A short, fast belt throws sand sideways. Between its rollers it needs a bed to slide on, which also ties the conveyor's two side plates together.

Datum: midway between the rollers, on their axes' height; x along the belt, y across, z up.
- Rollers: 60 mm diameter at x = ±340, tapering to 58.8 at both ends; one moves 8 mm inward.
- Belt: 230 wide, 3 thick; the upper run's underside at z = 30, the return run's inner face at z = −30.
- Side plates: inner faces at y = ±144, each with M8 bolts at x = ±60 and ±180, z = −9. Each also has a tensioning lug, from x = 204 to 254, which stands 25 mm inward.
- The +y plate also has M6 bolts at (x, z) = (−8, 0) and (24, 0), which slide 10 mm along x, and at (110, 14) and (110, −12).
- Nuts 11 mm across stand 4 mm inside that plate at (−280, 0), (−140, 0), (±218, 0) and (±218, 40).
- Load: 200 N of heaped sand.
- Wet, abrasive. 60 a year.

One folded sheet serves as both bed and cross-tie. It is an inverted channel, 288 mm over its flanges, so it fills the space between the side plates, and its top face lies at z = 30, level with the rollers' middles. I use 2 mm 304, laser-cut and folded: the belt polishes the top, and a coating would soon be gone.

The flanges are 52 mm deep, which reaches the M8 bolts and ends 8 mm above the return belt. They run only to x = ±196, clear of the lugs at 204 and the nuts at ±218. The +y flange has a 13 mm hole round the nut at −140, and slots where the M6 bolts slide.

The top runs on to ±304 at the belt's own width, which supports the belt close to the rollers and still clears the one that moves in. The rollers' taper brings the belt's edges in 0.6 mm below its top, and on ends cut square they would fray. So the upper edges of both overhangs are ground to a 1 mm radius, round the corners too, where the belt's edges cross. If a third of the sand, 70 N, lies on one 108 mm overhang, the stress is 70 × 54 / 153 = 25 MPa.

CAD program (build123d, mm):

```python
"""Cross bed. The brief's datum lies at (0, 177, -122) here."""

import math
from build123d import *

X, Y, Z = Vector(1, 0, 0), Vector(0, 1, 0), Vector(0, 0, 1)
SIDES = (-1, 1)
WALL_T = 2
PLATE_T = 3
RELIEF = 5
CLEAR = {2.5: 3, 3: 3.4, 4: 4.5, 5: 5.5, 6: 6.6, 8: 9, 10: 11, 16: 17}
CLINCH_D = 11
SLOT_TRAVEL = 10  # the M6 bolts slide this far, to tension a chain
CROSS_MOUNT_W = 56
CROSS_MOUNT_BOLTS = (56, 88)
STEADY_BOLTS = [(110, z) for z in (-108, -134)]
CHAIN_06B = (9.525, 6.35, 5.72, 1.2, 8.2, 3.3, 5.3)
CROSS_CHAIN = (CHAIN_06B, 10, 10, 68)
CROSS_X = 340
CROSS_Z = -122
CROSS_D = 60
CROSS_BELT_W = 230
CROSS_FRONT, CROSS_BACK = 30, 324  # outer faces of the side plates
CROSS_Y = (CROSS_FRONT + CROSS_BACK) / 2
BAR_BOLT_XS = (-180, -60, 60, 180)
BAR_BOLT_Z = -131
CROSS_BED_HALF, CROSS_BED_FLANGE_HALF, CROSS_BED_LOW = 304, 196, -144
CROSS_BED_ROUND = 1  # radius of the overhangs' upper edges, since the belt's edges come in low off the tapered rollers
CARRIER_FRONT_BOLTS = [(218, z) for z in (-82, -122)]
HOLDER_T = 6


def across(axis, at=0):
    """The sketch plane square to a main axis; its coordinates are the other two, in order."""
    return {"x": Plane.YZ.offset(at), "y": Plane.XZ.offset(-at), "z": Plane.XY.offset(at)}[axis]


def seat(point, way, x_way=None):
    return Plane(origin=Vector(point), z_dir=way, **({} if x_way is None else {"x_dir": x_way})).location


def pad(sketch, axis, start, end, mode=Mode.ADD):
    """Extrudes a sketch along a main axis."""
    extrude(across(axis, start) * sketch, amount=end - start, dir={"x": X, "y": Y, "z": Z}[axis], mode=mode)


def outline(*points):
    with BuildSketch() as sketch:
        with BuildLine():
            Polyline(*points, close=True)
        make_face()
    return sketch.sketch


def window(u0, u1, v0, v1, radius=0):
    with BuildSketch() as sketch:
        with Locations(((u0 + u1) / 2, (v0 + v1) / 2)):
            Rectangle(abs(u1 - u0), abs(v1 - v0))
        if radius:
            fillet(sketch.vertices(), radius)
    return sketch.sketch


def bend_radius(t):
    return t if t < PLATE_T else t + 1 if t < HOLDER_T else 1.5 * t


def folded(t, *points):
    """Section of a folded sheet: the points run along one face, and the metal lies to their left."""
    face = [Vector(p) for p in points]
    ways = [(b - a).normalized() for a, b in zip(face, face[1:])]
    lefts = [Z.cross(way) for way in (ways[0], *ways, ways[-1])]
    back = [p + (m + n) * (t / (1 + m.dot(n))) for p, m, n in zip(face, lefts, lefts[1:])]
    with BuildSketch() as section:
        add(outline(*face, *back[::-1]))
        for p, q, before, after in zip(face[1:], back[1:], ways, ways[1:]):
            outer, inner = (p, q) if before.cross(after).Z > 0 else (q, p)
            fillet(section.vertices().sort_by_distance(inner)[0], bend_radius(t))
            fillet(section.vertices().sort_by_distance(outer)[0], bend_radius(t) + t)
    return section.sketch


def holes(points, way, d, reach=9, slot=None, travel=SLOT_TRAVEL):
    """Holes that reach both ways from their points; with slot, long holes in that direction."""
    with BuildSketch() as hole:
        if slot is None:
            Circle(d / 2)
        else:
            SlotCenterToCenter(travel, d)
    extrude([seat(p, way, slot) * hole.face() for p in points], amount=reach, both=True, mode=Mode.SUBTRACT)


def solve(excess, low, high):
    """Where a rising function passes zero."""
    for _ in range(50):
        middle = (low + high) / 2
        low, high = (low, middle) if excess(middle) > 0 else (middle, high)
    return middle


def pitch_radius(chain, teeth):
    return chain[0] / 2 / math.sin(math.pi / teeth)


def chain_runs(drive, centres):
    """The runs' slope, and the pitches in one run, round the second sprocket and round the first."""
    chain, first, second, _ = drive
    slope = math.asin((pitch_radius(chain, first) - pitch_radius(chain, second)) / centres)
    return math.degrees(slope), centres * math.cos(slope) / chain[0], second * (0.5 - slope / math.pi), first * (0.5 + slope / math.pi)


def chain_centres(drive):
    return solve(lambda centres: sum(chain_runs(drive, centres)[1:]) + chain_runs(drive, centres)[1] - drive[3], 100, 1000)


CROSS_MOTOR_X = chain_centres(CROSS_CHAIN) - CROSS_X
CROSS_MOUNT_AT = [(CROSS_MOTOR_X + u, CROSS_BACK - PLATE_T - WALL_T, CROSS_Z) for u in CROSS_MOUNT_BOLTS]
STEADY_AT = [(x, CROSS_BACK - PLATE_T - WALL_T, z) for x, z in STEADY_BOLTS]
CROSS_GUARD = (-CROSS_X - 22, CROSS_MOTOR_X + CROSS_MOUNT_W / 2, 25, CROSS_Z, (-280, -140))
CROSS_CLINCH_NUTS = [(x, CROSS_BACK - PLATE_T, z) for x, z in [(side * x, z) for side in SIDES for x, z in CARRIER_FRONT_BOLTS] + [(x, CROSS_Z) for x in CROSS_GUARD[4]]]

top, front, back = CROSS_Z + CROSS_D / 2, CROSS_FRONT + PLATE_T, CROSS_BACK - PLATE_T
with BuildPart() as bed:
    pad(window(-CROSS_BED_HALF, CROSS_BED_HALF, CROSS_Y - CROSS_BELT_W / 2, CROSS_Y + CROSS_BELT_W / 2, RELIEF), "z", top - WALL_T, top)
    fillet(bed.edges().group_by(Axis.Z)[-1], CROSS_BED_ROUND)  # before the channel, which leaves only the overhangs rounded
    pad(folded(WALL_T, (back, CROSS_BED_LOW), (back, top), (front, top), (front, CROSS_BED_LOW)), "x", -CROSS_BED_FLANGE_HALF, CROSS_BED_FLANGE_HALF)
    holes([(x, y, BAR_BOLT_Z) for x in BAR_BOLT_XS for y in (front, back)], Y, CLEAR[8])
    holes(CROSS_MOUNT_AT, Y, CLEAR[6], slot=X)
    holes(STEADY_AT, Y, CLEAR[6])
    holes(CROSS_CLINCH_NUTS[-1:], Y, CLINCH_D + 2)

result = bed.part
```
